Two knobs, one at each end of a cross bolt, let a gloved hand unlock a drone's folding arm.

- The bolt's end has an M4 thread that reaches 7.5 mm beyond the shoulder on which the knob seats. The first 1.6 mm is relieved. Thread-locking compound keeps the knob from working loose as the rotors shake it.
- The shoulder stands 0.2 mm outside the face of the hinge.
- The hand pulls both knobs sideways, square to their axis, through 10 mm against a spring of 6 to 12 N.
- At the end of that stroke the knob's axis is 9 mm from the axis of a screw whose head is 5.7 mm across and stands 1.65 mm off the hinge's face.
- It must be easy to find by eye, and stand sun and spray mist.
- 480 are needed a year.

A 12 mm head gives two fingers enough to pull at most 6 N each, once the arm's weight is lifted off the bolt. A plain 12 mm cylinder would pass the neighbouring screw head with only 9 - 6 - 2.85 = 0.15 mm to spare. The knob therefore starts with a 9 mm neck, 3 mm long, which clears the head by 1.6 mm, then widens over a short cone.

The thread runs 7.5 mm deep, level with the end of the bolt, and leaves 5.9 mm engaged beyond the relief. Beyond it a 7 mm recess opens to the outer face, and the knob is 10 mm long in all.

It is turned from 6061 bar: neck and thread in one chucking, the recess in a second. Every surface is round, so no milling is needed. Red anodising makes it easy to see and protects it from the mist.

The part in CadQuery (millimetres):

```python
"""Lock knob."""

import cadquery as cq

M4 = 4
LOCK_END = 7.5
KNOB_D, KNOB_L, KNOB_RECESS = 12, 10, 7

r = KNOB_D / 2
result = (
    cq.Workplane("XZ")
    .polyline([
        (M4 / 2, 0),
        (r - 1.5, 0),
        (r - 1.5, 3),
        (r, 4.5),
        (r, KNOB_L - 0.8),
        (r - 0.8, KNOB_L),
        (KNOB_RECESS / 2, KNOB_L),
        (KNOB_RECESS / 2, LOCK_END),
        (M4 / 2, LOCK_END),
    ])
    .close()
    .revolve(360, (0, 0), (0, 1))
)
```
